- Needed: 2,000,000 a year, to close a screw-neck bottle and show whether it has been opened.
- Neck, measured down from its rim: 24.2 mm outside, 21.9 mm bore. One-start right-hand thread, 27.2 mm over a 24.9 mm root, pitch 3.6 mm, from 2.9 to 10.1 mm. Bead 28.2 mm across, flat underside at 14.9 mm, 15° ramp above. Ledge 26.6 mm across at 18.7 mm.
- Sealing disc: soft, 25.6 × 2 mm, squeezed to 1.2 mm on the rim when tight. It must come off with the closure.
- Capping: up to 1.9 N m, which pulls with 346 N, and 100 N of push. The chuck takes 35 mm.
- The sign of opening must survive capping, then break for good before the closure has risen 0.8 mm.
- Water, ethanol, 0 to 50 °C; opened and closed by hand.

One HDPE injection moulding can be both closure and tear-off ring, since HDPE lets thin parts bend past an undercut.

- **Catch:** eight leaves, 0.5 mm thick and 8.5 mm long, stand 27.3 mm across. They clear the thread, bow 0.45 mm into slots at the bead and spring in below it. The 0.8 mm hoop need not stretch, which spares the bridges.
- **Timing:** the leaves' flat tops rest 0.2 mm under the bead. That leaves 0.6 mm of lift in which eight bridges of 0.19 mm² must part; they give at about 46 N. Leaves 0.5 mm under the bead and bridges 0.5 mm long would miss the 0.8 mm allowed: at about 200% stretch, or 1 mm, they would part at 1.5 mm, 0.7 mm late. So the bridges are only 0.2 mm long, below pads of 0.3 mm under the skirt; elsewhere the gap, and the mould's steel in it, stays 0.5 mm thick. At the same stretch they part at 0.2 + 0.4 = 0.6 mm, which trial mouldings must confirm. Tolerances can use up the margin too, and the 0.2 mm under the bead: a closure that stops that much higher never hooks its ring, so the trials must also show that the leaves catch with the thickest disc and the lowest bead.
- **Disc seat:** 25.8 mm across, behind a 24.8 mm lip that holds the disc by 0.4 mm a side. The ceiling is flat over the rim.
- **Skirt:** about 1.1 mm at its thinnest, at 3.5 MPa on average. It narrows upward for draft and carries 20 shallow flutes for grip. The ring, at 31.8 mm, is the widest point.

CAD program (build123d, mm):

```python
"""Cap, upright: z = 0 is the lower edge of its ring, 16.8 mm below the neck's rim when tight.

HEIGHT (the rim), THREAD_TOP, BEAD_Z and CAP_Z are heights above the bottle's base.
"""

import math
from build123d import *

HEIGHT = 111.4
BORE = 21.9
THREAD_D = 27.2
ENGAGED = 7  # lift at which the cap's thread lets go
THREAD_TOP = HEIGHT - 2.9
BEAD_D = 28.2  # the tamper ring catches under this bead
BEAD_Z = HEIGHT - 14.9
LINER_D = 25.6
LINER_T = 2
SQUEEZE = 0.8
RING_D = 31.8
RING_H = 1.7
GAP = 0.5  # between ring and skirt
HOOP_T = 0.8
LEAVES = 8  # with a bridge between each two
CATCH_D = 27.3  # across the leaves
LEAF_T = 0.5
LEAF_L = 8.5
LEAD_IN = 0.25
LEAD_IN_H = 0.5
BRIDGE_T = 0.4  # at its foot
BRIDGE_H = 0.2  # short, so that it parts early; a pad under the skirt fills the rest of the gap
PAD_T = 0.8
BRIDGE_TAPER = 20  # it widens toward the skirt, so that it tears short at the foot
BRIDGE_ANGLE = 50  # of each flank, so that two slides can leave it
FREE_LIFT = 0.2  # before the leaves meet the bead
CAP_Z = BEAD_Z - FREE_LIFT - RING_H
CAP_H = 20.3
SKIRT_Z = RING_H + GAP
SKIRT_D = 31.6
TOP_D = 28.6
SKIRT_CROWN = 120
EDGE_R = 0.4  # enough for the flutes to run out in it, clear of the flat top
DISC_D = 24
DISC_H = 0.7
FLUTES = 20
FLUTE_R = 10
FLUTE_DEPTH = 0.25
TOP_WALL = 1.5
CORNER_R = 0.6
SKIRT_BORE = BEAD_D + 0.3
SEAT_D = LINER_D + 0.2
KEEPER_D = 24.8  # rim that keeps the liner in its seat
LAND = 0.25  # on the keeper's crest
OVERRUN = 0.9
CEILING = HEIGHT + LINER_T - SQUEEZE - CAP_Z
CAP_THREAD_START = THREAD_TOP - ENGAGED - CAP_Z
CAP_THREAD_END = THREAD_TOP + OVERRUN - CAP_Z


def round_off(section, radius, *corners):
    """Fillets the corners of a sketch that lie nearest to the given points."""
    fillet([section.vertices().sort_by_distance(corner)[0] for corner in corners], radius)


def cap_form():
    """Skirt, ring and bridges as solids, before they are hollowed."""
    disc, top = DISC_D / 2, CAP_H - DISC_H
    with BuildPart() as form:
        with BuildSketch(Plane.XZ) as section:
            with BuildLine():
                side = RadiusArc((SKIRT_D / 2, SKIRT_Z), (TOP_D / 2, top), -SKIRT_CROWN)
                Polyline(side @ 1, (disc + EDGE_R, top), (disc, CAP_H), (0, CAP_H), (0, SKIRT_Z), side @ 0)
            make_face()
            round_off(section, EDGE_R, side @ 1, (disc, CAP_H))
        revolve(axis=Axis.Z)
        # Flutes follow the crown of the skirt
        crown_axis = Axis((side.arc_center.X, 0, side.arc_center.Y), (0, -1, 0))
        with BuildSketch(Plane.XY.offset(SKIRT_Z - GAP / 2)):
            with Locations((SKIRT_D / 2 - FLUTE_DEPTH + FLUTE_R, 0)):
                Circle(FLUTE_R)
        flute = revolve(axis=crown_axis, revolution_arc=math.degrees(CAP_H / SKIRT_CROWN), mode=Mode.PRIVATE)
        with PolarLocations(0, FLUTES):
            add(flute, mode=Mode.SUBTRACT)
        # Pads and, below them, bridges: the tips of wedges that stand out of the bore
        depth = 3 * BRIDGE_T
        width = depth * math.tan(math.radians(BRIDGE_ANGLE))
        for z, tip, height, taper in (RING_H + BRIDGE_H, PAD_T, GAP - BRIDGE_H, 0), (RING_H, BRIDGE_T, BRIDGE_H, -BRIDGE_TAPER):
            with BuildSketch(Plane.XY.offset(z)):
                with PolarLocations(SKIRT_BORE / 2 + tip, LEAVES):
                    Polygon((0, 0), (-depth, width), (-depth, -width), align=None)
            extrude(amount=height, taper=taper)
        # Ring
        with BuildSketch():
            Circle(RING_D / 2)
        extrude(amount=RING_H)
        fillet(form.edges().sort_by(Axis.Z)[0], EDGE_R)
    return form.part


def skirt_room():
    """The inside of the skirt, from below: room for the bead, thread, keeper, liner seat and the hollow under the disc."""
    bore, thread, keeper, seat = SKIRT_BORE / 2, THREAD_D / 2, KEEPER_D / 2, SEAT_D / 2
    under_liner, roof = CEILING - LINER_T, CAP_H - TOP_WALL
    ceiling = (seat, CEILING), (BORE / 2 - CORNER_R, CEILING), (BORE / 2 - 3 * CORNER_R, roof)  # flat over the bottle's rim
    with BuildPart() as room:
        with BuildSketch(Plane.XZ) as section:
            Polygon((0, SKIRT_Z), (bore, SKIRT_Z), (bore, SKIRT_Z + OVERRUN), (thread, CAP_THREAD_START), (thread, CAP_THREAD_END),
                    (keeper, under_liner - 2 * LAND), (keeper, under_liner - LAND), (seat, under_liner),
                    *ceiling, (0, roof), align=None)
            round_off(section, CORNER_R, (thread, CAP_THREAD_END), *ceiling)
        revolve(axis=Axis.Z)
    return room.part


def ring_room():
    """The inside of the ring: the opening between the leaves, its lead-in, and a slot behind each leaf."""
    with BuildPart() as room:
        with BuildSketch():
            RegularPolygon(CATCH_D / 2, LEAVES, major_radius=False)
            Circle(SKIRT_BORE / 2, mode=Mode.INTERSECT)
        extrude(amount=SKIRT_Z)
        Cone(CATCH_D / 2 + LEAD_IN, CATCH_D / 2 - LEAD_IN, 2 * LEAD_IN_H, align=(Align.CENTER, Align.CENTER, Align.MIN))
        with BuildSketch():
            with PolarLocations(CATCH_D / 2 + LEAF_T, LEAVES, start_angle=180 / LEAVES):
                Rectangle(LEAF_L, LEAF_L, align=(Align.MIN, Align.CENTER))
            Circle(RING_D / 2 - HOOP_T, mode=Mode.INTERSECT)
        extrude(amount=RING_H)
    return room.part


with BuildPart() as cap:
    add(cap_form())
    add(skirt_room(), mode=Mode.SUBTRACT)
    add(ring_room(), mode=Mode.SUBTRACT)

result = cap.part
```
